This is the rear housing of a 125 A cable plug, held in the hand, outdoors. Distances run back from its front end.

- **Front body:** 86 × 3 male thread from 5.1 to 18.1 mm; in front of it an 85 × 2.5 O-ring on an 86 mm land.
- **Terminals:** 80 mm across, back to 47 mm. The cores then run to a cable of up to 50 mm.
- **Locking ring:** turns outside the first 17 mm, 116 mm bore. Its inner web, 100.2 mm bore, turns 0.2 mm in front of this housing, whose front end must keep it from sliding off backwards.
- **Gland nut:** 75 × 3 female thread, 90.2 mm outside; its front moves from 148.6 to 140.6 mm.
- **Collet ring:** 64.2 to 70.8 mm, bears about 162 mm back and must not turn. Inside it a rubber cuff, 57.8 mm free bore and 3.3 mm thick at its bead, must seal.
- **Two sliding bolts, 2.2 mm thick:** one 8 mm wide, 47.5 mm from the axis, runs forward and may open only with a tool; one 11 mm wide, 40 mm out, runs back to the nut and opens by thumb. They travel 3.5 and 9.5 mm. From each head a spring clip, 0.9 mm thick, runs along over the bolt; its barb catches 11 mm from the head on the first and 10.5 mm on the second.

The cable pulls with 200 N and the nut is tightened to 15 Nm. 20,000 a year, IP67.

Hand use, drops and live terminals inside call for flame-retardant polycarbonate. It is injection moulded with two side slides; separate round steels form the threads and unscrew first.

The mouth's 90.1 mm counterbore leaves the O-ring 2.05 mm, an 18 % squeeze. Behind the terminals the body tapers to a 73 mm waist with a wall of about 3 mm.

At the cable end, a nose 59.2 mm across carries the rubber cuff. With the collet's 64.2 mm ring round it, the cuff has 2.5 mm of room and is squeezed by about a fifth, whatever the nut does. Eight dogs, 3 mm high, keep the collet from turning. As the nut is tightened, its front edge runs in under a collar and finally meets a stop there.

Each bolt runs under a 1.6 mm bridge with a lip that keeps it captive. The nut's bridge ends in a ramp, so a thumb can push the catch over it. The housing's ends square, between cheeks, with a 3.5 mm cross slot for a screwdriver.

The model, in FreeCAD:

```python
"""Grip: the plug's rear housing.

z runs forward from the plug's cable entry, so the housing's front end is at z = 205.1 and its nose ends at z = 36.5. Both bolts lie toward +x.
"""

import FreeCAD as App
import Part
from FreeCAD import Vector
from math import radians, sin, tan

LENGTH = 290
WALL, RIB, DRAFT = 3.5, 2, 0.6
PLAY, EDGE = 0.2, 0.5
SHROUD_L = 75
FLOOR = LENGTH - SHROUD_L
GASKET_T, GASKET_PROUD = 4, 1  # a gasket on the front body; here it only helps to place the housing's front end
HUB_H = 3.4
GROOVE_W, GROOVE_DEPTH, SHOULDER_L = 3.3, 2.05, 1.8
BODY_THREAD_R = 43
THREAD_DEPTH = 1.5
SPIGOT_END = 187
GASKET_FACE = FLOOR + GASKET_PROUD
FLANGE_FRONT = GASKET_FACE - GASKET_T
FLANGE_BACK = FLANGE_FRONT - WALL
MOUTH = FLANGE_BACK - HUB_H
GROOVE_R, GROOVE_Z = BODY_THREAD_R + GROOVE_DEPTH, MOUTH - SHOULDER_L - GROOVE_W
HUB_PLAY = 0.3
GRIP_R, STEP_R, STEP_Z, STEP_L = 46.3, 45.2, 166, 3
WAIST_R, WAIST_Z = 36.5, 75.5
COLLAR_R, COLLAR_FRONT, COLLAR_BACK = 46.7, 65, 57.5
NUT_STOP, COLLAR_HOLLOW_Z = 64.5, 69  # the nut travels 8 mm and ends 7 mm under the collar
MOUTH_R, MOUTH_T, WAIST_BORE_R = 53, 2.8, 33
GLAND_THREAD_R, GLAND_END = 37.5, 43.5
NOSE_R, NOSE_BORE_R, NOSE_L = 29.6, 27, 7  # the cable seal's cuff sits on it
NUT_R = 45.1
NUT_RIM_R = 44.5
DOGS = 8
DOG_R = 34.7
DOG_W = 5
DOG_H = 3
GUIDE_W = 15
CHEEK_R, CHEEK_OUT_Z, CHEEK_IN_Z, CHEEK_FLARE = 44.5, 77.5, 81, 1
NUT_SLIDE_W, NUT_SLIDE_X, NUT_GUIDE_Z = 11, 40, 77
NUT_CATCH, NUT_TRAVEL = 10.5, 9.5  # from head to barb; it locks the nut anywhere from slack to home
BODY_SLIDE_W, BODY_SLIDE_X, BODY_GUIDE_Z = 8, 47.5, 172
BODY_CATCH, BODY_TRAVEL, BLADE_SLOT = 11, 3.5, 3.5  # a 3 mm screwdriver lifts its barb from the side
SLIDE_T, BRIDGE_T, LIP = 2.2, 1.6, 0.4  # the bolt runs under a bridge with a stop lip
CLIP_T = 0.9
DETENT = 0.7
BRIDGE_X = SLIDE_T + PLAY + BRIDGE_T
CLIP_X = BRIDGE_X + LIP + PLAY
NUT_GUIDE_L = NUT_GUIDE_Z - NUT_STOP
BODY_GUIDE_L = MOUTH - BODY_GUIDE_Z
NUT_GUIDE = App.Placement(Vector(NUT_SLIDE_X, 0, NUT_GUIDE_Z), App.Rotation())
BODY_GUIDE = App.Placement(Vector(BODY_SLIDE_X, 0, BODY_GUIDE_Z), App.Rotation(Vector(1, 0, 0), 180))


def draft(height):
    return height * tan(radians(DRAFT))


def outline(*corners):
    """A face on the XZ plane through (x, z) or (x, z, corner radius)."""
    points = [Vector(c[0], 0, c[1]) for c in corners]
    path = []
    for i, corner in enumerate(corners):
        point = points[i]
        if len(corner) == 3:
            radius = corner[2]
            back = (points[i - 1] - point).normalize()
            ahead = (points[(i + 1) % len(points)] - point).normalize()
            half = back.getAngle(ahead) / 2
            reach = radius / tan(half)
            middle = point + (back + ahead).normalize() * (radius / sin(half) - radius)
            path.append((point + back * reach, middle, point + ahead * reach))
        else:
            path.append((point,))
    edges = []
    for here, following in zip(path, path[1:] + path[:1]):
        if len(here) == 3:
            edges.append(Part.Arc(*here).toShape())
        edges.append(Part.makeLine(here[-1], following[0]))
    return Part.Face(Part.Wire(edges))


def both_sides(*corners, x=0):
    """A face across the x axis, from its +y half."""
    points = [Vector(x, y, z) for y, z in corners] + [Vector(x, -y, z) for y, z in reversed(corners)]
    return Part.Face(Part.makePolygon(points + points[:1]))


def extrude_both(face, way):
    """Extrude a face by the vector and as far against it."""
    return face.translated(way * -1).extrude(way * 2)


def tunnel(width, length, below=PLAY):
    """The way of a slide's bolt under the bridge."""
    half = width / 2 + PLAY
    across = extrude_both(both_sides((half, 0), (half + draft(length), -length)), Vector(GUIDE_W, 0, 0))
    along = extrude_both(
        outline((-below, 0), (SLIDE_T + PLAY, 0), (SLIDE_T + PLAY + draft(length), -length), (-below - draft(length), -length)),
        Vector(0, GUIDE_W, 0))
    return across.common(along)


def clip_way(catch, travel, *end):
    """The section of a clip's way over the bridge: the barb stops at the lip, rubs on the bridge and drops at its end."""
    out = CLIP_X + WALL
    return outline((out, 0), (BRIDGE_X + LIP, 0), (BRIDGE_X + LIP, travel - catch), (BRIDGE_X, travel - catch), *end, (out, end[-1][1]))


def nut_tunnel():
    """Cored down to the grip's wall, but for a rib on which the slide runs."""
    way_in = tunnel(NUT_SLIDE_W, NUT_GUIDE_L, NUT_SLIDE_X - GLAND_THREAD_R - EDGE)
    rib = both_sides((RIB / 2 + draft(NUT_GUIDE_L), 0), (RIB / 2, -NUT_GUIDE_L), x=-PLAY).extrude(Vector(-WALL, 0, 0))
    return way_in.cut(rib).transformed(NUT_GUIDE.toMatrix())


def dogs():
    """They stand on the grip's end and keep the collet from turning."""
    sections = []
    for z, inset in ((GLAND_END, 0), (GLAND_END - DOG_H, draft(DOG_H))):
        x, y = RIB / 2 - inset, DOG_W / 2 - inset
        sections.append(Part.makePolygon([
            Vector(DOG_R - x, -y, z), Vector(DOG_R + x, -y, z), Vector(DOG_R + x, y, z), Vector(DOG_R - x, y, z), Vector(DOG_R - x, -y, z)]))
    dog = Part.makeLoft(sections, True, True)
    return [dog.rotated(Vector(0, 0, 0), Vector(0, 0, 1), (i + 0.5) * 360 / DOGS) for i in range(DOGS)]


minor, thread_end, skirt = BODY_THREAD_R - THREAD_DEPTH, SPIGOT_END - 1, NUT_R + HUB_PLAY
nose_end, ramp, guide_top = GLAND_END - NOSE_L, DETENT + 2 * PLAY, BODY_SLIDE_X + CLIP_X + CLIP_T + EDGE

guide = both_sides((GUIDE_W / 2 + CHEEK_FLARE, NUT_STOP), (GUIDE_W / 2, CHEEK_IN_Z + 1), x=WAIST_R - 1).extrude(Vector(GUIDE_W, 0, 0))
guide = guide.common(extrude_both(
    outline((WAIST_R - 1, NUT_STOP), (CHEEK_R, NUT_STOP), (CHEEK_R, CHEEK_OUT_Z, EDGE), (WAIST_R - 1, CHEEK_IN_Z)),
    Vector(0, GUIDE_W, 0)))

grip = outline(
    (GROOVE_R + 0.6, MOUTH), (MOUTH_R, MOUTH), (MOUTH_R, MOUTH - MOUTH_T), (GROOVE_R + WALL, MOUTH - WALL, 1), (GRIP_R, GROOVE_Z - 5),
    (GRIP_R, STEP_Z), (STEP_R, STEP_Z - STEP_L), (WAIST_R, WAIST_Z, 1), (COLLAR_R, COLLAR_FRONT, 1), (COLLAR_R, COLLAR_BACK),
    # Under the collar: the nut's stop, the gland thread and the nose
    (skirt, COLLAR_BACK), (skirt - 0.1, NUT_STOP - 1.5), (NUT_RIM_R + PLAY, NUT_STOP), (NUT_RIM_R - RIB, NUT_STOP),
    (GLAND_THREAD_R + 1.5, COLLAR_HOLLOW_Z, 1), (GLAND_THREAD_R + PLAY, COLLAR_HOLLOW_Z), (GLAND_THREAD_R, NUT_STOP),
    (GLAND_THREAD_R, GLAND_END + THREAD_DEPTH), (GLAND_THREAD_R - THREAD_DEPTH, GLAND_END), (NOSE_R, GLAND_END),
    (NOSE_R - draft(NOSE_L), nose_end + 2), (NOSE_R - 1, nose_end), (NOSE_BORE_R + EDGE, nose_end), (NOSE_BORE_R, GLAND_END + WALL),
    # The bore, the housing thread and the O-ring's seat
    (WAIST_BORE_R, GLAND_END + WALL, 1), (WAIST_BORE_R + draft(WAIST_Z - GLAND_END), WAIST_Z), (minor - draft(thread_end - STEP_Z), STEP_Z),
    (minor, thread_end - 1), (BODY_THREAD_R, thread_end), (BODY_THREAD_R, GROOVE_Z), (GROOVE_R, GROOVE_Z, EDGE), (GROOVE_R, MOUTH - 1.5),
).revolve(Vector(0, 0, 0), Vector(0, 0, 1), 360)
grip = grip.multiFuse(dogs())

# Guide of the nut slide, with a cheek on each side of its head; its barb clicks down a ramp
grip = grip.fuse(guide).removeSplitter()
grip = grip.cut(both_sides((NUT_SLIDE_W / 2 + PLAY, NUT_GUIDE_Z), (NUT_SLIDE_W / 2 + PLAY, CHEEK_IN_Z), x=WAIST_R + 1)
                .extrude(Vector(GUIDE_W, 0, 0)))
grip = grip.cut(nut_tunnel())
nut_clip_way = extrude_both(
    clip_way(NUT_CATCH, NUT_TRAVEL, (BRIDGE_X, ramp - NUT_CATCH), (BRIDGE_X - ramp, -NUT_CATCH), (SLIDE_T, -NUT_CATCH),
             (SLIDE_T, -NUT_GUIDE_L)), Vector(0, NUT_SLIDE_W / 2 + PLAY, 0))
grip = grip.cut(nut_clip_way.transformed(NUT_GUIDE.toMatrix()))

# Guide of the housing slide: the clip lies sunk between cheeks, and its barb catches square, in a slot for a screwdriver
body_guide = extrude_both(
    outline((GRIP_R - EDGE, BODY_GUIDE_Z), (guide_top, BODY_GUIDE_Z, 1), (guide_top, MOUTH), (GRIP_R - EDGE, MOUTH)),
    Vector(0, BODY_SLIDE_W / 2 + EDGE + RIB, 0))
grip = grip.fuse(body_guide).removeSplitter()
grip = grip.cut(tunnel(BODY_SLIDE_W, BODY_GUIDE_L).transformed(BODY_GUIDE.toMatrix()))
body_clip_way = extrude_both(clip_way(BODY_CATCH, BODY_TRAVEL, (BRIDGE_X, -BODY_CATCH)), Vector(0, BODY_SLIDE_W / 2 + PLAY, 0))
grip = grip.cut(body_clip_way.transformed(BODY_GUIDE.toMatrix()))
grip = grip.cut(Part.makeBox(GUIDE_W, GUIDE_W, BLADE_SLOT,
                             Vector(BODY_SLIDE_X + SLIDE_T, -GUIDE_W / 2, BODY_GUIDE_Z + BODY_CATCH - PLAY)))

result = grip.removeSplitter()
Part.show(result)
```
